A 215 kg counterweight hangs on chains inside a slewing column. Two upright rods keep it from swinging into the walls.

- Each rod stands in a blind seat at the foot and another in the head plate. The seats are 22.5 mm in diameter and 8 mm deep, and the faces they are sunk in are 2,345.5 mm apart.
- The head plate carries the lift drive and must seat on the column, never on the rods.
- The weight slides on PTFE-lined bushes for a 22 mm shaft, over most of the height.
- Normal slewing and stopping push up to 35 N sideways on a rod, at worst halfway up.
- The weight has 6 mm to the nearest wall.
- 120 rods a year.

The weight hangs plumb, so the rod only steadies it, and the question is how far it bends. A 22 mm rod held at its ends gives 35 × 2,358³ / (48 × 210,000 × 11,500) = 4 mm at mid-height. That leaves 2 mm for bow in the bar and play in the bushes and seats. Drawn C45 may bow 1.5 mm in a metre, or 1.5 × 2.36² = 8 mm over this length, and would let the weight touch the wall. The rod must be straight within 1 mm from end to end; then the weight stays off, with 1 mm left before play.

I use C45 bar ground to f7 and Ra 0.4, and saw it to length. Bar as drawn is too rough for lined bushes, and can be too tight in them. There is no thread or shoulder.

The weight is lowered over the standing rods, and the edges of a plain sawn end would cut the PTFE lining. Each end therefore has a 1 mm × 45° chamfer, turned smooth and free of burrs, so the rod can stand either way up.

The seat floors are 2,345.5 + 16 = 2,361.5 mm apart. The rod is 2,358.5 mm long, so 3 mm of end play remains and the head plate cannot land on it. Standing on the lower floor, the rod still reaches 5 mm into the upper seat, 4 mm of it at full diameter below the chamfer, enough to hold it sideways.

The part in CadQuery (millimetres):

```python
"""Guide rod."""

import cadquery as cq

PLATE, SKIM = 20, 0.5             # plate as rolled, and what grinding takes off a seat
DECK_TOP = 475
RING_H = 70
RING_STEP = 10
TABLE_T = 40 - SKIM
TABLE_Z = DECK_TOP + RING_STEP + RING_H
FOOT_Z = TABLE_Z + TABLE_T
FOOT_TOP = FOOT_Z + PLATE
COLUMN_TOP = 2980
HEAD_Z = COLUMN_TOP - PLATE
COLUMN_H = HEAD_Z - FOOT_TOP
ROD_D = 22

ROD_SEAT_DEPTH = 8
ROD_PLAY = 3
ROD_CHAMFER = 1  # turned smooth: the weight's lined bushes are lowered over the end


def make_guide_rod():
    return (
        cq.Workplane("XY")
        .circle(ROD_D / 2)
        .extrude(COLUMN_H + 2 * ROD_SEAT_DEPTH - ROD_PLAY)
        .edges("%CIRCLE")
        .chamfer(ROD_CHAMFER)
    )


result = make_guide_rod()
```
